Inside a robot's forearm, a belt pulley at the rear drives a reducer at the front. This part carries the torque between them, and two more shafts run through it at other speeds.

Datum: the mouth of the reducer's socket. The pulley's socket faces it on the same axis, with its mouth at 724 mm. Both are broached right through for an involute spline of module 1 with 47 teeth, and both are held by their own bearings. Nothing else supports or locates your part. Heat and casting tolerance change the distance by a millimetre or so.

The next shaft inside is 35 mm thick. Its own pulley has a hub 39 mm thick, which reaches into the rear socket as far as 757 mm. The nearest thing outside is a shaft that crosses 30 mm from the axis, at 560 mm.

Peak torque is 20 N m, reversing, at up to 3,000 rpm. Closed and dry, greased at fitting. 400 a year.

20 N m is little for a part this size; speed and room decide its shape. I use drawn tube of 42CrMo4, 50 outside and 40 inside, which leaves 2.5 mm all round the inner shaft. Held by its teeth, whose middles are 763 mm apart, such a tube would whirl only near 13,300 rpm, so it needs no bearing of its own.

Each end is turned down and hobbed: 20 mm of teeth, then an 11 mm neck for the hob to run out. The necks have about 2 mm of wall, and even there the torque gives only some 4 MPa.

The tube locates itself. Its 50 mm body is larger than the sockets' splines, so it can't slip in, and its length of 783 mm leaves 1.5 mm between body and socket at each end. That takes up heat and casting tolerance without pushing on the bearings. The rear end stops 3.5 mm short of the next pulley's hub, and 2 mm short when the tube has slid fully back. The drawn bore is left as it comes, and only the ends are machined.

The model, in CadQuery:

```python
"""Outer tube. z runs along its axis, from the reducer to the pulley; the brief's datum, the mouth of the reducer's socket, is at z = -560."""

import math
import cadquery as cq


def polar(r, angle):
    return r * math.cos(math.radians(angle)), r * math.sin(math.radians(angle))


SPLINE_PLAY = 0.03  # a close side fit


def involute(radius, base):
    angle = math.acos(min(base / radius, 1))
    return math.tan(angle) - angle


def tooth_half(radius, module, teeth, play):
    """Half the angle, in radians, of a 20 degree involute tooth at that radius."""
    pitch = module * teeth / 2
    base = pitch * math.cos(math.radians(20))
    return (math.pi * module / 2 - play) / (2 * pitch) + involute(pitch, base) - involute(radius, base)


def spline_radius(spline, modules=1):
    module, teeth = spline
    return module * (teeth / 2 + modules)


def spline_points(spline):
    """The outline of a hobbed spline; a tooth lies on +x."""
    module, teeth = spline
    radii = [spline_radius(spline, k) for k in (-1.25, 0, 1)]
    flank = [(r, math.degrees(tooth_half(r, module, teeth, SPLINE_PLAY))) for r in radii]
    return [polar(r, 360 * k / teeth + side * half) for k in range(teeth) for side in (-1, 1) for r, half in flank[::-side]]


def hob(spline, start, end):
    """The gaps between the teeth, from start to end."""
    return (
        cq.Workplane("XY", origin=(0, 0, start))
        .circle(spline_radius(spline, 3))
        .polyline(spline_points(spline)).close()
        .extrude(end - start)
    )


def run_out(spline):
    module, _ = spline
    return math.ceil(10.5 * math.sqrt(module))


def splined_end(spline, end, length, inward):
    """Half section of a shaft end, from its tip inward: the spline, then the neck where the hob runs out."""
    tip, neck = spline_radius(spline), round(spline_radius(spline, -1.25) - 0.2, 1)
    return [
        (tip - 0.5, end),
        (tip, end + inward * 0.5),
        (tip, end + inward * length),
        (neck, end + inward * length),
        (neck, end + inward * (length + run_out(spline))),
    ]


OUTER_SPLINE = (1, 47)  # module, teeth

A4_HUB_END = 164
TUBE_SPLINED = 20
A4_INPUT_X = -560
OUTER_TUBE_D = 50
TUBE_BORES = (40, 22.25)
END_FLOAT = 3  # the tube's whole end play between the two sockets
OUTER_ENDS = (A4_INPUT_X + END_FLOAT / 2 - TUBE_SPLINED - run_out(OUTER_SPLINE), A4_HUB_END - END_FLOAT / 2 + TUBE_SPLINED + run_out(OUTER_SPLINE))


def tube_outside(spline, ends, d):
    inset = TUBE_SPLINED + run_out(spline)
    return [*splined_end(spline, ends[0], TUBE_SPLINED, 1), (d / 2, ends[0] + inset), (d / 2, ends[1] - inset), *splined_end(spline, ends[1], TUBE_SPLINED, -1)[::-1]]


def plain_tube(spline, ends, d, bore):
    return [(bore / 2, ends[0]), *tube_outside(spline, ends, d), (bore / 2, ends[1])]


OUTER_TUBE = plain_tube(OUTER_SPLINE, OUTER_ENDS, OUTER_TUBE_D, TUBE_BORES[0])

result = (
    cq.Workplane("XZ")
    .polyline(OUTER_TUBE).close()
    .revolve(360, (0, 0, 0), (0, 1, 0))
    .cut(hob(OUTER_SPLINE, OUTER_ENDS[0], OUTER_ENDS[0] + TUBE_SPLINED))
    .cut(hob(OUTER_SPLINE, OUTER_ENDS[1] - TUBE_SPLINED, OUTER_ENDS[1]))
)
```
